- Carries the scrubbing bristles under the rear of a pool vacuum's head.
- Datum: floor z = 0; x forward from the side wheels' axle; y from the centreline.
- Channel: a downward-open groove on the arc through (-32, -66), (-42, 0) and (-32, 66). Its roof is at z = 22.5, where it is 6.9 mm wide; it widens downward.
- Three pegs hang from the roof at (-42, 0) and (-33.7, ±60.1). They are 3.69 mm across, with a 3.93 mm ring that starts 2.6 mm below the roof.
- Bristles: stapled nylon bundles 3.69 mm across and 21.7 mm long, of which 15 mm stand out. They should press about 1 mm into the floor.
- Up to 50 N presses upward when the head leans back.
- The user can prise it off and replace it.
- Wet, sandy service. 40,000 a year.

PP grips staples and gives enough to snap over a peg's ring, so the strip is one PP moulding with its tuft holes formed in the tool.

The base is 2.4 mm thick and 6.4 mm wide and lies against the channel's roof, which takes the 50 N directly. A base thick enough for the staples would be a solid bar that sinks as it cools. Instead, twelve bosses of 6.1 mm hang from the thin base, each with a hole 3.6 mm across and 6.7 mm deep. That leaves 2 mm behind the bundle and at least 1.1 mm round it.

The bosses end at z = 13.8, so a 15 mm bristle is 1.2 mm too long and bends on the floor. They stand 12.2 mm apart. The three 3.6 mm peg holes lie midway between bosses, where the pegs' rings have about 1 mm of clearance.

The part in build123d (millimetres):

```python
"""Rear brush strip."""

import math
from build123d import *

DRAFT = 1
BAR_W, BAR_TOP = 11, 24.5
REAR_BAR = [(-32, -66), (-42, 0), (-32, 66)]
FRONT_STRIP_TUFTS, REAR_STRIP_TUFTS, STRIP_TUFT_D, STRIP_TUFT_DEPTH = 6, 12, 3.6, 6.7
STRIP_TUFT_L, STRIP_TUFT_PRESS = 15, 1.2  # the floor tufts are this much longer than their room, and scrub
STRIP_T, STRIP_HOLE_D = 2.4, 3.6
Z = Vector(0, 0, 1)
CUT = Mode.SUBTRACT


def tan(degrees):
    return math.tan(math.radians(degrees))


def peg(at, way, d, length, draft=0.0):
    """A round pin or hole from a point; it narrows along its way by the draft."""
    plane = Plane(at, z_dir=way)
    return Solid.make_cone(d / 2, d / 2 - length * tan(draft), length, plane) if draft else Solid.make_cylinder(d / 2, length, plane)


def arc_bar(points, width, z0, z1, draft):
    """A round-ended bar on an arc; it narrows from z0 to z1."""
    wires = []
    for z, w in ((z0, width), (z1, width - 2 * abs(z1 - z0) * tan(draft))):
        with BuildSketch(Plane.XY.offset(z)) as plan:
            SlotArc(Edge.make_three_point_arc(*points), w)
        wires.append(plan.sketch.face().outer_wire())
    return Solid.make_loft(wires, ruled=True)


def strip_pegs(bar):
    arc = Edge.make_three_point_arc(*bar)
    count = REAR_STRIP_TUFTS if bar is REAR_BAR else FRONT_STRIP_TUFTS
    return [arc @ ((k + 0.5) / (count - 1)) for k in ((0, 5, 10) if bar is REAR_BAR else (0, 4))]


def strip_tufts(bar):
    count = REAR_STRIP_TUFTS if bar is REAR_BAR else FRONT_STRIP_TUFTS
    return [Edge.make_three_point_arc(*bar) @ (k / (count - 1)) + Z * (STRIP_TUFT_L - STRIP_TUFT_PRESS) for k in range(count)]


bar = REAR_BAR

top = BAR_TOP - 2
with BuildPart() as strip:
    add(arc_bar(bar, BAR_W - 4.6, top, top - STRIP_T, DRAFT))
    add([peg(Vector(p.X, p.Y, top - 2), -Z, BAR_W - 4.9, top - 2 - p.Z, DRAFT) for p in strip_tufts(bar)])
    add([peg(p, Z, STRIP_TUFT_D, STRIP_TUFT_DEPTH, DRAFT) for p in strip_tufts(bar)], mode=CUT)
    add([peg(p + Z * top, -Z, STRIP_HOLE_D, STRIP_T + 0.5) for p in strip_pegs(bar)], mode=CUT)

result = strip.part
```
